The long side of a robot's load deck needs a removable skin, which hides the frame and gives access to plugs behind it. From the deck's turning axis at ground level (x along the deck, y outward), the frame's bearing faces lean outward by 30 degrees from y = 322.2 at z = 337. They hold M5 nuts in pairs 16 apart, at x = -520, 0 and 520, z = 433. Two more nuts, at x = ±520, y = 250, face down at z = 338.5. End guards stand at x = ±558.5, a hub plate ends at y = 195, and a moving belt runs above at z = 470. People and trolleys knock against it. Two go on each robot, or 800 a year.

Knocks and a length of over a metre call for a tough skin that is stiff along its edges. I bend it from 1.52 mm DC01, laser cut and powder coated.

The main face follows the 30 degree frame. At the bottom it turns inward to y = 200, which covers the outer part of the deck's underside and stops 5 short of the hub plate. At the top a 20 mm lip is folded back at z = 467, 3 below the belt. It stiffens the edge between supports 520 apart and leaves no raw edge facing out. The lip is bent first.

At 1116 long, the panel has 0.5 of play at each guard. Six holes in the face and two in the bottom are 6 in diameter, so that M5 screws find their nuts in a welded frame. The blank's edges are brushed while flat.

CAD program (FreeCAD, mm):

```python
"""Side panel."""

import math
import FreeCAD as App
import Part
from FreeCAD import Vector

THIN = 1.52
CLEAR = {3: 3.4, 4: 4.5, 5: 5.5, 6: 6.6, 8: 9, 10: 11}
DECK_Z, DECK_X, DECK_Y, DECK_LEAN, PANEL_TOP = 337, 560, 324, 30, 467
PANEL_SCREW_X, PANEL_SCREW_PAIR, PANEL_SCREW_Z = 520, 16, 432
PANEL_INNER_Y, PANEL_FOOT_Y = 200, 250
X = Vector(1, 0, 0)
Z = Vector(0, 0, 1)
BOTH = (1, -1)


def slope(z):
    """y and z on the deck's leaning side."""
    return DECK_Y + (z - DECK_Z) * math.tan(math.radians(DECK_LEAN)), z


def on_slope(x):
    """The seat of a panel screw: its point and the way out."""
    lean = math.radians(DECK_LEAN)
    return Vector(x, *slope(PANEL_SCREW_Z)), Vector(0, math.cos(lean), -math.sin(lean))


def strip(points, t, r):
    """Section of bent sheet: t thick on the left of the points, with inside radius r."""
    line = [Vector(0, *p) for p in points]
    ways = [(b - a).normalize() for a, b in zip(line, line[1:])]
    left = [X.cross(w) for w in ways]
    sides, starts, ends = [], [], []
    for inset, radius in ((0, r + t), (t, r)):
        side = []
        start = line[0] + left[0] * inset
        starts.append(start)
        for p, a, b in zip(line[1:], left, left[1:]):
            centre = p + (a + b) * ((r + t) / (1 + a.dot(b)))
            bend = centre - a * radius
            middle = centre - (a + b).normalize() * radius
            side.append(Part.LineSegment(start, bend).toShape())
            start = centre - b * radius
            side.append(Part.Arc(bend, middle, start).toShape())
        end = line[-1] + left[-1] * inset
        side.append(Part.LineSegment(start, end).toShape())
        ends.append(end)
        sides.append(side)
    outer, inner = sides
    first = Part.LineSegment(starts[1], starts[0]).toShape()
    last = Part.LineSegment(ends[0], ends[1]).toShape()
    return Part.Face(Part.Wire(outer + [last] + inner[::-1] + [first]))


PANEL_SEATS = [on_slope(x + k * PANEL_SCREW_PAIR / 2) for x in (-PANEL_SCREW_X, 0, PANEL_SCREW_X) for k in BOTH]
PANEL_FEET = [(k * PANEL_SCREW_X, PANEL_FOOT_Y) for k in BOTH]

y, z = slope(PANEL_TOP)
half = DECK_X - THIN - 0.5
section = strip([(PANEL_INNER_Y, DECK_Z), slope(DECK_Z), (y, z), (y - 20, z)], THIN, THIN)
section.translate(X * -half)
panel = section.extrude(X * (2 * half))

radius = (CLEAR[5] + 0.5) / 2
holes = [Part.makeCylinder(radius, THIN + 2, point + out, out * -1) for point, out in PANEL_SEATS]
holes += [Part.makeCylinder(radius, THIN + 2, Vector(x, y, DECK_Z - 1), Z) for x, y in PANEL_FEET]

result = panel.cut(holes)
Part.show(result)
```
